Spinning at 15,060 rpm, this part carries 24 tubes, each 10.8 mm across under a 13 mm rim, 39 to 40.6 mm long and up to 3 g, with at least 18,000 x g at their tips. A steel hub of 28 mm centres it and clamps it between a 34 mm flange and a 38 mm nut; above the flange's seat by 20 mm, a cover's seal needs a flat ring from 63 to 66 mm radius with a wall round it. It turns in a bowl of 93 mm radius whose floor is 35 mm below that seat, lifts out through a mouth of 90.5 mm radius, is balanced together with its hub to G 2.5 in two planes, and must stand spills, ethanol, many starts and autoclaving at 121 °C; 3,000 a year.

Speed makes the part's own mass the main load, so I want a light, strong metal in one piece: 7075-T6, turned from bar, drilled in an indexing jig and anodised.

The 11 mm bores lean at 45° from a mouth circle of 55 mm radius. Their pitch there is 2 x 55 x sin 7.5° = 14.4 mm, enough for 13.5 mm countersinks. The tips run at about 82 mm, which gives 20,800 x g.

The inner cone is square to the bores, so the drill starts straight. The outer and lower cones run parallel to them and leave 2.3 mm of wall, and at least 2 mm near the rim. A free rim at 86 mm would see 2,810 x (1,577 x 0.086)² = 52 MPa. At the centre bore I estimate 76 MPa, still to be tested, against a yield near 400 in bar as thick as this, over 172 mm.

A 7 mm web joins the ring to the hub. The upper lip and the narrow foot, 47.5 mm apart, are the two lands for balancing.

The part in FreeCAD (millimetres):

```python
"""Rotor, with z = 0 at the mouths of its bores, 12 mm above the flange's seat."""

import math
import FreeCAD as App
import Part
from FreeCAD import Vector


def tan(angle):
    return math.tan(math.radians(angle))


PLACES = 24
MOUTH = 55
BORE_ANGLE = 45
BORE_D, BORE_DEPTH, BORE_LEAD = 11, 35.4, 13.5  # tube 1.5 and 2 hole; in a run the tube's tip bears on its end
HUB_D = 28
WEB_TOP = -12
WEB_BOTTOM = -19
SEAL_SEAT = 8
ROTOR_INSIDE = [(66, 14), (66, SEAL_SEAT), (MOUTH + SEAL_SEAT, SEAL_SEAT), (MOUTH + WEB_TOP, WEB_TOP, 3), (HUB_D / 2, WEB_TOP)]
ROTOR_OUTSIDE = [(68.5, 14, 1), (68.5, -2.5, 4), (86, -20, 4), (86, -27)]
ROTOR_UNDERSIDE = [(79.5, -33.5), (77.5, -33.5), (63, WEB_BOTTOM, 5), (HUB_D / 2, WEB_BOTTOM)]
BORES = [
    App.Placement(Vector(0, 0, 0), App.Rotation(Vector(0, 0, 1), 90 + k * 360 / PLACES))
    * App.Placement(Vector(MOUTH, 0, 0), App.Rotation(Vector(0, 1, 0), -BORE_ANGLE))
    for k in range(PLACES)
]


def outline(*corners):
    """A face through corners (x, z) or (x, z, radius)."""
    points = [Vector(c[0], 0, c[1]) for c in corners]
    path = []
    for i, corner in enumerate(corners):
        point = points[i]
        if len(corner) == 3:
            radius = corner[2]
            back = (points[i - 1] - point).normalize()
            ahead = (points[(i + 1) % len(points)] - point).normalize()
            half = back.getAngle(ahead) / 2
            reach = radius / math.tan(half)
            middle = (back + ahead).normalize() * (radius / math.sin(half) - radius)
            path.append([point + back * reach, point + middle, point + ahead * reach])
        else:
            path.append([point])
    edges = []
    for here, after in zip(path, path[1:] + path[:1]):
        if len(here) == 3:
            edges.append(Part.Arc(*here).toShape())
        edges.append(Part.LineSegment(here[-1], after[0]).toShape())
    return Part.Face(Part.Wire(edges))


def spun(section):
    """A section (radius, height) turned about z."""
    return section.revolve(Vector(0, 0, 0), Vector(0, 0, 1), 360)


def turned(*corners):
    return spun(outline(*corners))


r, lead = BORE_D / 2, BORE_LEAD / 2
rotor = turned(*ROTOR_INSIDE[::-1], *ROTOR_OUTSIDE, *ROTOR_UNDERSIDE)
bore = turned((0, 0.5), (lead + 0.5, 0.5), (r, r - lead), (r, -BORE_DEPTH), (0, -BORE_DEPTH - r / tan(59)))
rotor = rotor.cut([bore.transformed(place.toMatrix()) for place in BORES])

result = rotor
Part.show(result)
```
